Design the second rod of a twin-rod air cylinder, the one whose length position is found at assembly. From its shoulder, where a 0.8 mm washer and the piston (4.25 mm centring bore 3.5 mm deep, then M4 thread to 10.5 mm) are clamped, it runs out through a 6 mm ball bushing and lip seal to an 8 mm thick plate whose inner face is 92 mm away. It passes through a 6 mm hole there and mustn't stand proud of the outer face, though its position scatters by 0.43 mm either way; an M5 screw with a 2.5 mm cup point, tightened to 2 N m, bears on it radially at 96 mm. The joint must hold end-stop blows estimated at 250 N, the rod can end up at any angle once screwed into the piston, and 10,000 are needed each year.

The open question is how the screw grips a rod that may be turned to any angle. A flat would need clocking, so I turn a waist all round it: 0.15 mm deep, 3.2 mm long and centred at 96 mm. The cup's burr stays below the running surface, and 20 degree ramps let the lip seal slide over the waist.

At 2 N m the M5 screw presses with about 2,000 N. Friction on two faces at 0.15 holds 600 N, against the 250 N blow.

The rod ends 99.5 mm from the shoulder, 0.5 mm below the plate's outer face, which covers the 0.43 mm scatter.

The material is 100Cr6, because balls run on it. The rod and its waist are turned first. Then only the length that balls and seal run on, 5 to 80 mm from the shoulder, is induction hardened: a hard waist would blunt the cup instead of letting it bite, and a hard stud could snap. Last, the rod is ground and hard chromed, with pilot, stud and waist masked: chrome too is harder than the cup, and 13 microns of it would bring the pilot to 4.27 mm, too big for its 4.25 mm bore. A ground 4.24 mm pilot centres the piston, and the M4 stud behind it only pulls.

The model, in CadQuery:

```python
"""Piston rod B. The set screw's cup bites into the waist however the rod is turned, and leaves its burr below the skin. The rod seal slides over the ramps.
Friction alone holds 600 N, against 250 N of blow."""

import math
import cadquery as cq

ROD_D = 6
SEAL_ANGLE = 30  # of the lead-ins that a seal passes
HOUSING_L = 105
PLATE_T = 8
PLATE_GAP = 9
ROD_PLAY = 0.03  # ground to h6 so far under size; 13 microns of chrome bring it to 6 g6
ROD_RECESS = 0.5  # the rod ends so far below the plate's outer face, which covers the scatter of its position
ROD_LEAD = 0.3  # lead-in for the rod seal
WAIST_DEPTH = 0.15  # round rod B, for the set screw
WAIST_L = 3.2
WAIST_ANGLE = 20
WAIST_D = ROD_D - ROD_PLAY - 2 * WAIST_DEPTH
PILOT_D = 4.25  # centres the piston
PILOT_PLAY = 0.01
PILOT_L = 3
PILOT_RELIEF_D = 3.9  # for the grinding wheel, at the shoulder
PILOT_RELIEF_W = 0.6
STUD_M = 4  # screwed into the piston with thread lock
STUD_L = 10
STUD_CHAMFER = 0.5
PISTON_Z = 7
PISTON_L = 14.2
WASHER_T = 0.8
PLATE_Z = HOUSING_L + PLATE_GAP
ROD_Z = PISTON_Z + PISTON_L + WASHER_T
ROD_B_L = PLATE_Z + PLATE_T - ROD_RECESS - ROD_Z
WAIST_Z = PLATE_Z + PLATE_T / 2 - ROD_Z


def half_section(*points):
    """A profile to revolve about z, from (diameter, z) corners."""
    return cq.Workplane("XZ").polyline([(d / 2, z) for d, z in points]).close()


def ramp(rise, angle=SEAL_ANGLE):
    """The length along the axis of a cone that rises so far."""
    return rise / math.tan(math.radians(angle))


def rod_blank(length):
    """A rod from its shoulder at z = 0 up, with the piston's pilot and stud below."""
    d, pilot = ROD_D - ROD_PLAY, PILOT_D - PILOT_PLAY
    return half_section(
        (0, length), (d - 2 * ROD_LEAD, length), (d, length - ramp(ROD_LEAD)), (d, 0),
        (PILOT_RELIEF_D, 0), (PILOT_RELIEF_D, -PILOT_RELIEF_W), (pilot, -PILOT_RELIEF_W), (pilot, ramp((pilot - STUD_M) / 2) - PILOT_L),
        (STUD_M, -PILOT_L), (STUD_M, STUD_CHAMFER - STUD_L), (STUD_M - 2 * STUD_CHAMFER, -STUD_L), (0, -STUD_L),
    ).revolve(360, (0, 0, 0), (0, 1, 0))


low, high, out = WAIST_Z - WAIST_L / 2, WAIST_Z + WAIST_L / 2, ramp((ROD_D - WAIST_D) / 2, WAIST_ANGLE)
waist = half_section((ROD_D, low - out), (WAIST_D, low), (WAIST_D, high), (ROD_D, high + out)).revolve(360, (0, 0, 0), (0, 1, 0))

result = rod_blank(ROD_B_L).cut(waist)
```
